Behind a gripper's finger, which is a chain of beads that can curl, a support must prop the tip without hindering the rest.

Datum: the front face of the finger's metal root, on the chain's axis. z runs toward the tip, +x away from the gripped object.

- The chain is 21.6 mm across its rubber rings. Slack, it bows up to 10 mm toward +x.
- The tip has two trunnions of 5 mm at z = 71, reaching 14.1 mm either side. As the chain curls they slide back by 7 mm and turn.
- A foam pad, 48 mm long, 20 wide and 15 thick, lies behind the chain and pushes it straight. It needs a wall to lean on.
- The root has two M3 threads at x = 8, 19 mm either side.
- The object touches the chain at x = -10.8; nothing may stand in its way.
- Load at the tip: 60 N toward +x.
- Four a year.

The support may touch only the tip, so it becomes an open bow: a rear wall and two cheeks, each 3 mm thick, that end in a fork. Nylon powder printing makes this hollow shape whole.

The cheeks stand 11.1 mm from the axis, 0.3 mm clear of the rings. The rear wall lies at x = 25.5, which squeezes the foam by 0.3 mm and leaves the chain its room to bow. Along the chain the cheeks stay behind x = 2.8. Only the fork comes forward, to x = -5.8, still 5 mm short of the object.

Its slots are 5.6 mm wide and let the trunnions slide back the full 7 mm.

At the foot the U section bends at 60 × 66 / 893 mm³ = 4.4 MPa, a tenth of what printed nylon bears. With E = 1700 MPa and I = 14 530 mm⁴ the bow bends by 60 × 66³ / (3 × 1700 × 14 530) = 0.23 mm at the tip, so stiffness is ample too. The foot is 5 mm thick and spreads to 48 mm for the two screws. They sit 20.5 mm from its heel and share 60 × 71 / 20.5 = 208 N.

CAD program (CadQuery, mm):

```python
"""Finger back. A bow behind the beads. It touches only the fingertip, whose trunnions turn in its fork and slide back as the chain curls."""

import math
import cadquery as cq


def grid(width, height, x=0, y=0):
    """The corners of a rectangle about (x, y); two points if it has no width or no height."""
    return sorted({(x + i * width / 2, y + j * height / 2) for i in (-1, 1) for j in (-1, 1)})


CLEAR = {2: 2.4, 2.5: 2.9, 3: 3.4, 4: 4.5, 5: 5.5, 6: 6.6}
CARRIER_T = 12
BEAD_D = 20
BEAD_PITCH = 10
BEADS = 6
BEAD_SEAT = 16
GRIP_RING, TRUNNION, TRUNNION_AT, TRUNNION_TRAVEL = (18, 1.8), 5, 5, 7  # ISO 3601 ring
FINGER_D = GRIP_RING[0] + 2 * GRIP_RING[1]
BEAD_AT = CARRIER_T / 2 + math.sqrt(BEAD_D**2 - BEAD_SEAT**2) / 2
TIP_AT = BEAD_AT + BEADS * BEAD_PITCH
BACK_WALL, BACK_FOOT, BACK_HOLES, FINGER_PAD, PAD_SQUEEZE = 3, (48, 5), grid(0, 38, x=8), (48, 20, 15), 0.3
BACK_ROOM, BACK_FLOOR = FINGER_D / 2 + 0.3, FINGER_D / 2 + FINGER_PAD[2] - PAD_SQUEEZE

pin, slot, outside = TIP_AT + TRUNNION_AT - CARRIER_T / 2, TRUNNION / 2 + 0.3, BACK_FLOOR + BACK_WALL
knee, top = BACK_FOOT[1] + FINGER_PAD[0] + 3, pin + slot + BACK_WALL

# The bow, with the trunnion slot open at the bottom
back = (
    cq.Workplane("XZ")
    .moveTo(slot, 0)
    .lineTo(outside, 0)
    .lineTo(outside, knee)
    .lineTo(BACK_ROOM + BACK_WALL, top)
    .lineTo(-slot - BACK_WALL, top)
    .lineTo(-slot - BACK_WALL, pin - TRUNNION_TRAVEL)
    .lineTo(-slot, pin - TRUNNION_TRAVEL)
    .lineTo(-slot, pin + 1)
    .threePointArc((0, pin + 1 + slot), (slot, pin + 1))
    .close()
    .extrude(BACK_ROOM + BACK_WALL, both=True)
)

foot = (
    cq.Workplane("XY")
    .box(outside - slot, BACK_FOOT[0], BACK_FOOT[1], centered=(False, True, False))
    .edges("|Z")
    .fillet(3)
    .translate((slot, 0, 0))
)

# Room for the beads and the pad
room = (
    cq.Workplane("XZ")
    .polyline([(-BACK_ROOM, 0), (BACK_FLOOR, 0), (BACK_FLOOR, knee - 1), (BACK_ROOM, top - 1), (BACK_ROOM, top), (-BACK_ROOM, top)])
    .close()
    .extrude(BACK_ROOM, both=True)
)

holes = cq.Workplane("XY").pushPoints(BACK_HOLES).circle(CLEAR[3] / 2).extrude(BACK_FOOT[1])

result = back.union(foot).cut(room).cut(holes)
```
